Front left corner of a generator's sound-proofed canopy: side wall, corner post and air inlet. Datum: outer corner at the wall's foot; x across the end, y along the side, z up to 1,300.
- Side ends at y 500, post at x 165. Foam 48 thick lies flush inside.
- Skid and roof: M8, 27 behind the skin, at y 100, 400 and x 125; y scatters by 4.
- Door frame at y 500: M8 at x 27, z 82.5 ±40 and 1,217.5 ±40. Door seal lands at x 48, y 500 to 524.
- Side hinges, z 328 and 972: M8 at y 477 (±39) and 465.
- Control-door hinges, z 949 and 1,207: M8 at x 142 (±39) and 130.
- At x 165, y 72: M8 for control surround, z 928 and 1,228, and baffle stay, z 553.
- Two air scoops, centred y 250, z 595 and 1,008: 0.16 m³/s each; 4.8 mm screws at y ±161, z −71 and +129.
- Rain. 300 a year.

Wall and post in one piece save a joint at the corner, where rain would find it. At 300 a year a press tool would not pay, so I laser-cut the panel from 2 mm DC01 and use straight folds only.

The rims are 50 mm deep: 2 of skin and 48 of foam. Top and foot rims meet at the corner in a mitre. Their slots, 18 × 10, let an M8 bolt move 5 mm either way along the side, more than the scatter asked for.

The post's return is 90 mm deep rather than 50, because the surround's bolts sit 72 mm in and need metal round them. A 24 mm lip, folded out past the door edge, takes the seal.

Each inlet is a field of 9 × 7 square holes of 27.5 mm. That opens 63 × 27.5² = 0.048 m², so 0.16 m³/s passes at 3.3 m/s, and the skin stays whole between the holes. Hinge and frame holes are 9 mm for M8.

The part in build123d (millimetres):

```python
"""Left intake panel."""

import math
from build123d import *

SKID_H, WALL_H = 340, 1300
EAVES = SKID_H + WALL_H
CLEAR = {4: 4.5, 5: 5.5, 6: 6.6, 8: 9, 10: 11, 12: 13.5}  # clearance holes, ISO 273 medium
SKIN, WALL_D = 2, 50
BEND = 2 * SKIN  # outside radius of the canopy's folds
BOLT_IN = 27  # the panel bolts' line behind the skin
INTAKE_W = 500
CORNER_W = 165
RIM_SLOT = (18, 10)  # in the walls' top and foot, for the scatter of folds and welds
CONTROL_FLANGE, SURROUND_BOLT_IN = 90, 72
BEAM_W = 165
STOP_LIP = 24
INTAKE_BOLTS = (100, 400)
CORNER_BOLT = 125
BUTT_BOLTS = (-40, 40)
SURROUND_BOLTS = (-150, 150)
GRILLE_COLUMNS, GRILLE_ROWS, GRILLE_PITCH, GRILLE_HOLE = 9, 7, 33.5, 27.5
GRILLE_Z = (935, 1348)
GRILLE_SCREWS = [(x, z) for x in (-161, 161) for z in (-71, 129)]
BRACE_Z = 920
HINGE_SCREWS = [(23, -39), (35, 0), (23, 39)]
HINGE_Y, CONTROL_HINGE_Y = 322, 129
CONTROL_H = 444
CONTROL_Z = EAVES - CONTROL_H / 2
X, Y, Z = Vector(1, 0, 0), Vector(0, 1, 0), Vector(0, 0, 1)
CUT = Mode.SUBTRACT
UP = (Align.CENTER, Align.CENTER, Align.MIN)


def pose(origin, z=Z, x=None):
    """A place at origin whose z (and x) axis points the given way."""
    return Location(Plane(origin, x_dir=x, z_dir=z))


def workplanes(plane):
    """The plane, at each place of the pattern that is open."""
    with Locations(plane) as pattern:
        return [Plane(place) for place in pattern.locations]


def outline(*points):
    return Face(Wire.make_polygon(points))


def prism(sketch, plane, start, end, mode=Mode.ADD):
    """A sketch, laid on the plane and extruded between two heights above it."""
    for base in workplanes(plane.offset(start)):
        extrude(base * sketch, end - start, base.z_dir, mode=mode)


def drill(d, points, way):
    """Holes from each point, as deep as the vector way."""
    with Locations([pose(Vector(p), way) for p in points]):
        Cylinder(d / 2, way.length, align=UP, mode=CUT)


def slots(size, points, way, along):
    """Slots (long, wide) that lie along the given way, from each point, as deep as the vector way."""
    with BuildSketch(mode=Mode.PRIVATE) as slot:
        SlotOverall(*size)
    for p in points:
        prism(slot.sketch, Plane(p, x_dir=along, z_dir=way), 0, way.length, CUT)


def rounded_path(points, radii):
    """The lines and arcs of a path through points, with a radius at each inner corner."""
    points, edges = [Vector(p) for p in points], []
    here = points[0]
    for a, b, c, r in zip(points, points[1:], points[2:], radii):
        u, v = (b - a).normalized(), (c - b).normalized()
        half = math.radians(u.get_angle(v)) / 2
        start, end = b - u * r * math.tan(half), b + v * r * math.tan(half)
        if (start - here).length > 1e-6:
            edges.append(Edge.make_line(here, start))
        if r:
            edges.append(Edge.make_tangent_arc(start, u, end))
        here = end
    if (points[-1] - here).length > 1e-6:
        edges.append(Edge.make_line(here, points[-1]))
    return edges


def folded(t, *points, r=None):
    """The section of a folded sheet: the metal lies left of the line through the points; the inside radius is t unless given."""
    r, near = r or t, [Vector(p) for p in points]
    left = [Z.cross((b - a).normalized()) for a, b in zip(near, near[1:])]
    far = [p + (m + n) * t / (1 + m.dot(n)) for p, m, n in zip(near, [left[0], *left], [*left, left[-1]])]
    outside = [m.cross(n).Z > 0 for m, n in zip(left, left[1:])]
    faces = rounded_path(near, [r + t * o for o in outside]) + rounded_path(far, [r + t * (not o) for o in outside])
    return Face(Wire.combine([*faces, Edge.make_line(near[0], far[0]), Edge.make_line(near[-1], far[-1])], 1e-5)[0])


def flange(a, b, depth, lip=0, t=SKIN, plane=Plane.XY):
    """A flange folded up along the outside line a to b of a plate that lies to its left; its lip turns in (+) or out (-)."""
    a, b = plane.from_local_coords(a), plane.from_local_coords(b)
    top = depth - t * (lip < 0)
    section = folded(t, *([(lip, top)] if lip else []), (0, top), (0, 0), (2 * t, 0))
    prism(section, Plane(a, x_dir=plane.z_dir.cross(b - a), z_dir=b - a), 0, (b - a).length)


def mitre(corner, toward, reach, z):
    """Parts two lips that meet in one plane at a corner, along the diagonal."""
    slit = [(0, 0), (BEND + 1, 0), (BEND + 1, BEND), (reach + 2, reach + 1), (reach + 1, reach + 2), (BEND, BEND + 1), (0, BEND + 1)]
    prism(outline(*[(corner[0] + toward[0] * u, corner[1] + toward[1] * v) for u, v in slit]), Plane.XY, z, z + BEND, CUT)


def grille(plane, columns=GRILLE_COLUMNS, rows=GRILLE_ROWS):
    """A field of square holes through the skin that lies on the plane."""
    with BuildSketch() as field:
        with GridLocations(GRILLE_PITCH, GRILLE_PITCH, columns, rows):
            Rectangle(GRILLE_HOLE, GRILLE_HOLE)
    prism(field.sketch, plane, -1, SKIN + 1, CUT)


def corner_panel(width, bolts, end_flange):
    """A side wall that wraps round the corner as a post; origin at the corner's foot, the side along y, the post along x."""
    side = Plane.YZ
    end = Plane((0, 0, 0), x_dir=-X, z_dir=Y)
    prism(folded(SKIN, (WALL_D - BEND, width), (0, width), (0, 0), (CORNER_W, 0), (CORNER_W, end_flange)), Plane.XY, BEND, WALL_H - BEND)
    door_stop = folded(SKIN, (WALL_D - SKIN, width + STOP_LIP), (WALL_D - SKIN, width), (WALL_D - BEND, width))
    prism(door_stop, Plane.XY, BEAM_W + 1, WALL_H - BEAM_W - 1)
    flange((BEND, 0), (width - BEND, 0), WALL_D, plane=side)
    flange((width - BEND, WALL_H), (BEND, WALL_H), WALL_D, plane=side)
    flange((BEND - CORNER_W, 0), (-BEND, 0), WALL_D, plane=end)
    flange((-BEND, WALL_H), (BEND - CORNER_W, WALL_H), WALL_D, plane=end)
    for z in (0, WALL_H - BEND):
        mitre((0, 0), (1, 1), WALL_D, z)
    slots(RIM_SLOT, [(CORNER_BOLT, BOLT_IN), *((BOLT_IN, y) for y in bolts)], Z * WALL_H, Y)
    drill(CLEAR[8], [(BOLT_IN, width, z + dz) for z in (BEAM_W / 2, WALL_H - BEAM_W / 2) for dz in BUTT_BOLTS], -Y * SKIN)
    drill(CLEAR[8], [(0, width - u, WALL_H / 2 + s * HINGE_Y + v) for s in (-1, 1) for u, v in HINGE_SCREWS], X * SKIN)


def intake_panel():
    corner_panel(INTAKE_W, INTAKE_BOLTS, CONTROL_FLANGE)
    drill(CLEAR[8], [(CORNER_W, SURROUND_BOLT_IN, CONTROL_Z - SKID_H + z) for z in SURROUND_BOLTS], -X * SKIN)
    drill(CLEAR[8], [(CORNER_W, SURROUND_BOLT_IN, BRACE_Z - BOLT_IN - SKID_H)], -X * SKIN)  # for the baffle's stay
    for z in GRILLE_Z:
        grille(Plane((0, INTAKE_W / 2, z - SKID_H), x_dir=Y, z_dir=X))
        drill(CLEAR[5], [(0, INTAKE_W / 2 + u, z - SKID_H + v) for u, v in GRILLE_SCREWS], X * SKIN)


with BuildPart() as panel:
    intake_panel()
    drill(CLEAR[8], [(CORNER_W - u, 0, CONTROL_Z - SKID_H + s * CONTROL_HINGE_Y + v) for s in (-1, 1) for u, v in HINGE_SCREWS], Y * SKIN)

result = panel.part
```
